On the outside of our machine's head a bare aluminium hub turns slowly with the elbow shaft. It needs a neat end.

The hub's end face is flat and 62 mm across. Its 15 mm bore has a 5 mm wide keyway that runs out through this face, to 9.8 mm from the axis. The shaft, 14.97 mm in diameter, stands 11 mm proud of the face.

Cover the face and the open keyway, in black, without sharp edges. The part carries no load, but it gets knocked in vans and wiped with disinfectant. Nothing limits its thickness except that the shaft's end must stay free. 300 a year.

This is a cover and nothing more, so I make it as a plain disc, turned from black ABS bar. The colour goes right through and scratches hardly show. At 300 a year no mould is needed.

It is 62 mm across, flush with the hub, and 4 mm thick, which leaves 7 mm of shaft standing out. The 15 mm bore fits round the shaft. It centres the disc while the adhesive sets, and since the keyway reaches 9.8 mm from the axis, the disc closes it.

Round the shaft the front is sunk 1 mm over a diameter of 38 mm. The outer edge has a 1 mm chamfer, so a cloth doesn't catch and a knock doesn't chip it. The 38 mm rim of the sunk part has a 0.3 mm chamfer, because a square corner there would be a sharp edge on the front. The back is flat, for a full glue face on the hub.

The part in build123d (millimetres):

```python
"""Hub face."""

from build123d import *

SHAFT_D = 15
HUB_D = 62
FACE_T = 4
FACE_DISH = 38
BOTTOM = (Align.CENTER, Align.CENTER, Align.MIN)


def rims(part, diameter, *heights):
    """The circles of that diameter about z, at these heights."""
    return [e for e in part.edges().filter_by(GeomType.CIRCLE) if abs(2 * e.radius - diameter) < 1e-3 and any((e.arc_center - Vector(0, 0, z)).length < 1e-3
        for z in heights)]


with BuildPart() as face:
    Cylinder(HUB_D / 2, FACE_T, align=BOTTOM)
    with Locations((0, 0, FACE_T)):
        CounterBoreHole(SHAFT_D / 2, FACE_DISH / 2, 1)
    chamfer(rims(face, HUB_D, FACE_T), 1)
    chamfer(rims(face, FACE_DISH, FACE_T), 0.3)

result = face.part
```
